- Ring that seals a butterfly valve's disc against 19.6 bar from either side.
- Datum: pipe axis and the stem's plane; the seat lies in front, minus.
- Disc: spherical rim of radius 50.5 mm about the datum point, from −19 to −11.5 mm. It turns about the stem, so one half closes from behind and the other from in front; both must be let go cleanly.
- Body: pocket 113.3 mm wide, floor at −11.5 mm, bore 102.3 mm behind it.
- Retainer: clamps metal to metal at −15 mm. Its spigot, 108 mm wide, reaches to −13.3 mm. Inside the spigot a cone narrows forward from 102 to 97 mm, at 30° to the axis.
- The joint between body and retainer must be sealed too.
- Water, glycol, steam at 160 °C.
- 3,000 a year.

Steam at 160 °C and a sliding disc point to PTFE, carbon-filled so that it creeps less. It is turned from tube, and so is the groove in its front face.

A 1.8 mm web lies between body and spigot. Outside the spigot the rim thickens to 3.8 mm in a space of 3.5 mm. The 0.3 mm squeeze seals the joint, and the step keeps the ring from being pulled into the bore.

The lip leans forward along the retainer's cone, 0.2 mm clear of it. Its rounded crest stands about 0.35 mm inside the disc's sphere, so the disc first spreads the lip and then presses it on the cone. Front pressure bends it on to the disc; back pressure wedges it. The tip stays 0.3 mm outside the sphere, so the rim can't catch it.

Spreading strains the lip by an estimated 2.4%, a little more than PTFE recovers from. The squeeze on the cone then takes about 0.18 mm out of a lip 1.5 mm thick, some 12%, which is far more. The crest will bed in, and a leak test must show the result.

The part in OpenSCAD (millimetres):

```openscad
// Seat.

$fn = 256;

RECESS_Y = -15;
DISC_BACK = -11.5;
SEAT_D = 113;  // its web lies between the body and the retainer's spigot
SEAT_BORE = 100.5;
SEAT_T = 1.8;
SPIGOT_D = 108;  // its thick rim is trapped outside that spigot, and crushed by SEAT_CRUSH; SEAT_PLAY leaves it room to spread
SEAT_CRUSH = 0.3;
SEAT_PLAY = 0.15;
LIP_BORE = 95;  // the lip's crest stands 0.35 inside the sphere and its tip 0.3 outside
LIP_FRONT = -18;
CREST_Y = -15.8;
CREST_R = 2;
LIP_GAP = 0.2;  // the shut disc spreads the lip so far, and then squeezes it against the retainer's cone
BREAK = 0.5;
CONE_D = 102;  // backs the lip, so pressure from behind only wedges the disc tighter
CONE_SLOPE = 30;
SEAT_BACK = DISC_BACK;  // the pocket's floor is level with the shut disc's back
SEAT_FRONT = SEAT_BACK - SEAT_T;

// The free lip's outside.
function on_lip(y) = [CONE_D / 2 - LIP_GAP - (SEAT_FRONT - y) * tan(CONE_SLOPE), y];

// The lip's rounded crest, from its sloping back to its bore.
function crest(steps = 16) =
    let (
        slope = atan2((SEAT_BORE - LIP_BORE) / 2, SEAT_BACK - CREST_Y),
        centre = [LIP_BORE / 2 + CREST_R, CREST_Y - CREST_R * tan(slope / 2)]
    )
    [for (i = [0:steps])
        let (a = 180 - slope * (1 - i / steps))
        centre + CREST_R * [cos(a), sin(a)]];

// Drawn free: a lip with a rounded crest, a web, and a thick rim that hooks round the retainer's spigot.
module seat_section() {
    rim = SPIGOT_D / 2 + SEAT_PLAY;
    face = RECESS_Y - SEAT_CRUSH;
    polygon(concat(crest(), [
        [LIP_BORE / 2, LIP_FRONT],
        on_lip(LIP_FRONT),
        on_lip(SEAT_FRONT),
        [rim, SEAT_FRONT],
        [rim, face],
        [SEAT_D / 2, face],
        [SEAT_D / 2, SEAT_BACK - BREAK],
        [SEAT_D / 2 - BREAK, SEAT_BACK],
        [SEAT_BORE / 2, SEAT_BACK],
    ]));
}

module seat() {
    rotate([-90, 0, 0])
        rotate_extrude()
            seat_section();
}

seat();
```
